Job: drive the output gear of a micro servo. The pinion turns on a fixed 1.2 pin and is itself driven by an aluminium wheel, 1.1 thick, that is fixed to its lower end. The wheel's bore will be broached to match whatever you choose.

Heights from the pinion's foot: the wheel sits from 0.1 to 1.2, the output gear's teeth run from 1.45 to 4.6, and a loose steel plate lies above at 4.65, which can rise by 0.1 and so gives the pinion its end play. Another pinion turns at a different speed directly below the foot.

The output gear has 31 teeth, module 0.3, 25° pressure angle and profile shift −0.35, on an axis 6.0 away. In a crash it pushes back with 123 N at its pitch circle, which is 0.17 N·m on your part. Grease lubricated, 100,000 a year.

With 40 teeth in the pair (2 × 6.0 / 0.3), the pinion has 9. So few teeth would be undercut without a shift, and +0.35 avoids that while it thickens the roots and matches the output gear.

The bore is 1.23, which leaves a rim of only 0.46 under the teeth. At 123 N the roots see an estimated 840 MPa, still to be tested. Aluminium would yield, so it is stainless 420, hardened to about 1300 MPa yield.

The wheel cannot be one piece with it, because the hob would run into it. The hob therefore passes over the full 4.65 length at one go. Over the lowest part the blank is turned down from 3.45 to 2.6. The wheel is pressed on there against the shoulder, and nine tooth stubs carry the 0.17 N·m.

A collar 1.9 across and 0.1 high at the foot keeps the wheel's face off the pinion below.

The model, in CadQuery:

```python
"""Third pinion."""

from math import acos, cos, pi, radians, sin, tan
import cadquery as cq

TOP_SEAM = 16.1
PAD_H = 0.1
PLAY = 0.05
MODULE = 0.3


class Mesh:
    def __init__(self, pinion, wheel, face, angle, shift, addendum, backlash):
        self.pinion, self.wheel, self.face = pinion, wheel, face
        self.angle, self.shift, self.addendum, self.backlash = angle, shift, addendum, backlash


MESH_1, MESH_2 = Mesh(7, 32, 0.5, 20, 0.55, 0.8, 0.06), Mesh(8, 32, 0.6, 20, 0.55, 0.8, 0.05)
MESH_3, MESH_4 = Mesh(9, 31, 1.1, 25, 0.35, 0.9, 0.03), Mesh(9, 31, 3.15, 25, 0.35, 0.9, 0.03)
WHEEL_GAPS, END_PLAY, BORE_PLAY = (0.3, 0.35, 0.25), 0.1, 0.03
COLLAR_D = 1.9
COLLAR_H = 0.1
STUB_D = 2.6
PIN_D = 1.2
PAD_TOP = TOP_SEAM + PAD_H
WHEEL_1_Z = PAD_TOP + COLLAR_H
WHEEL_2_Z = WHEEL_1_Z + MESH_1.face + WHEEL_GAPS[0]
WHEEL_3_Z = WHEEL_2_Z + MESH_2.face + WHEEL_GAPS[1]
PINION_3_Z = WHEEL_3_Z - COLLAR_H
STOP_T = 0.5
BEARING_Z = 23.2
STOP_Z = BEARING_Z - END_PLAY - STOP_T


def polar(r, angle):
    return r * cos(angle), r * sin(angle)


class Teeth:
    def __init__(self, count, shift, angle, addendum, thinning):
        self.count, self.shift, self.angle = count, shift, angle
        self.addendum, self.thinning = addendum, thinning


def pinion_teeth(mesh):
    return Teeth(mesh.pinion, mesh.shift, mesh.angle, mesh.addendum, mesh.backlash / 2)


def tip_r(teeth):
    return MODULE * (teeth.count / 2 + teeth.addendum + teeth.shift)


def root_r(teeth):
    return MODULE * (teeth.count / 2 - 1.25 + teeth.shift)


def base_r(teeth):
    return MODULE * teeth.count / 2 * cos(radians(teeth.angle))


def half_tooth(r, teeth):
    """Half the angle, in radians, that an involute tooth takes up at radius r."""
    a, b = radians(teeth.angle), acos(min(1, base_r(teeth) / r))
    return (pi / 2 + 2 * teeth.shift * tan(a) - teeth.thinning / MODULE) / teeth.count + tan(a) - a - tan(b) + b


def tooth_gaps(teeth, length):
    """All gaps of a spur gear that has a tooth on +x."""
    root, out = root_r(teeth), tip_r(teeth) + MODULE / 20
    start = base_r(teeth)
    flank = [(r, pi / teeth.count - half_tooth(r, teeth)) for r in (root, *(start + (out - start) * (k / 5) ** 1.5 for k in range(6)))]
    left, right = ([polar(r, side * a) for r, a in flank] for side in (1, -1))
    gap = (
        cq.Workplane("XY")
        .moveTo(*left[0])
        .lineTo(*left[1])
        .spline(left[2:], includeCurrent=True)
        .lineTo(out + MODULE, 0)
        .lineTo(*right[-1])
        .spline(right[-2:0:-1], includeCurrent=True)
        .lineTo(*right[0])
        .threePointArc((root, 0), left[0])
        .close()
        .extrude(length)
        .val()
    )
    return (
        cq.Workplane("XY")
        .polarArray(0, 180 / teeth.count, 360, teeth.count)
        .eachpoint(lambda loc: gap.moved(loc))
    )


class Pinion:
    def __init__(self, mesh, bore, collar, stub, length):
        self.mesh, self.bore = mesh, bore
        self.collar, self.stub, self.length = collar, stub, length


PINION_3 = Pinion(MESH_4, PIN_D + BORE_PLAY, COLLAR_H, COLLAR_H + MESH_3.face, STOP_Z - PINION_3_Z)


def pinion_profile(size):
    """(radius, z) of the turned blank's outside."""
    tip, entry = tip_r(pinion_teeth(size.mesh)), size.collar + 2 * PLAY
    return [(COLLAR_D / 2, 0), (COLLAR_D / 2, size.collar), (STUB_D / 2 - 2 * PLAY, size.collar), (STUB_D / 2, entry), (STUB_D / 2, size.stub), (tip, size.stub), (tip, size.length)]


size = PINION_3

result = (
    cq.Workplane("XZ")
    .polyline([(size.bore / 2, 0), *pinion_profile(size), (size.bore / 2, size.length)])
    .close()
    .revolve(360, (0, 0, 0), (0, 1, 0))
    .cut(tooth_gaps(pinion_teeth(size.mesh), size.length))
)
```
